Design the shaft of a small outrunner motor that drives a propeller directly. Heights are from the motor's mounting face.

Two ball bearings, 6 mm bore, lie at 3 to 7 and 15 to 19 mm; their inner rings are 7.8 mm across. The rotor bell, bored 6 H7, sits from 19.7 to 26 mm and must stay fixed for life. The propeller stands on the bell at 26 mm. It has a 5 mm bore, a hub 5 to 10 mm high and an M5 lock nut 7.1 mm high. An M3 screw and washer under the shaft hold it in the lower bearing, and must not squeeze the balls.

The propeller pulls upward with 25 N and takes 0.33 N m at up to 21,500 rpm. Outdoor use. 8,000 a year.

Bearing fits, outdoor damp and propeller strikes point to a hard stainless steel: 420, turned with grinding stock, hardened between its threads and ground.

From the foot up, the journal is 6 mm h5, a push fit in both bearings. A collar 7.6 mm across and 0.7 thick fills the gap between the upper bearing and the bell, and touches only the inner ring. Above it the seat is 6.03 mm, so the bell presses on with about 0.015 to 0.033 mm of interference. Grooves 0.9 mm wide beside the collar let the wheel grind right up to it.

The foot stands 0.1 mm below the lower bearing, so the washer clamps on the shaft and leaves that much end play. The M5 stud ends at 44 mm, which lets a 10 mm hub and the nut go on with 0.9 mm to spare.

A 2.5 mm bore runs right through and takes out about 1.6 g. Even if the thread's core carried all the torque, 330 N mm on 10.8 mm³ is 30 MPa.

CAD program (build123d, mm):

```python
"""Motor shaft."""

from build123d import *

TUBE_TOP = 19
LEAD_IN = 0.3
BEARING_BORE = 6
BEARING_Z = (3, 15)
END_PLAY = 0.1
SHAFT_FOOT = BEARING_Z[0] - END_PLAY  # the screw clamps on the shaft, not through the balls
COLLAR_T = 0.7
COLLAR_D = 7.6
CEILING_Z = TUBE_TOP + COLLAR_T
SEAT_Z = 26
BELL_SEAT_D = BEARING_BORE + 0.03
STUD_D = 5
SHAFT_TOP = 44
SHAFT_THREAD = 6.5
SHAFT_BORE = 2.5
STUD_Z, STUD_CHAMFER, RELIEF_D, RELIEF_W = SEAT_Z - 0.5, 0.5, 5.6, 0.9
UP = (Align.CENTER, Align.CENTER, Align.MIN)


def anticlockwise(points):
    area = sum(a[0] * b[1] - b[0] * a[1] for a, b in zip(points, [*points[1:], points[0]]))
    return list(points) if area > 0 else list(points)[::-1]


def outline(points, radius=0, plane=Plane.XY):
    """A polygon with rounded corners; a point's third number is its own radius."""
    points = anticlockwise(points)
    radii = {(round(x, 6), round(y, 6)): own[0] if own else radius for x, y, *own in points}
    with BuildSketch() as sketch:
        Polygon(*radii, align=None)
        for size in sorted(set(radii.values()) - {0}):
            fillet([v for v in sketch.vertices() if radii.get((round(v.X, 6), round(v.Y, 6))) == size], size)
    return plane * sketch.sketch


def turned(profile):
    """Half section (radius, z) of a round piece."""
    return outline(profile, plane=Plane.XZ)


journal, seat, relief, stud = BEARING_BORE / 2, BELL_SEAT_D / 2, RELIEF_D / 2, STUD_D / 2
foot = SHAFT_FOOT
with BuildPart() as shaft:
    revolve(turned([(0, foot), (journal - LEAD_IN, foot), (journal, foot + LEAD_IN), (journal, TUBE_TOP - RELIEF_W), (relief, TUBE_TOP - RELIEF_W), (relief, TUBE_TOP),
                    (COLLAR_D / 2, TUBE_TOP), (COLLAR_D / 2, CEILING_Z), (relief, CEILING_Z), (relief, CEILING_Z + RELIEF_W), (seat, CEILING_Z + RELIEF_W),
                    (seat, STUD_Z - LEAD_IN), (seat - LEAD_IN, STUD_Z), (stud, STUD_Z), (stud, SHAFT_TOP - STUD_CHAMFER), (stud - STUD_CHAMFER, SHAFT_TOP), (0, SHAFT_TOP)]), Axis.Z)
    with Locations((0, 0, foot)):
        Hole(SHAFT_BORE / 2)
        Cylinder(1.5, SHAFT_THREAD, align=UP, mode=Mode.SUBTRACT)

result = shaft.part
```
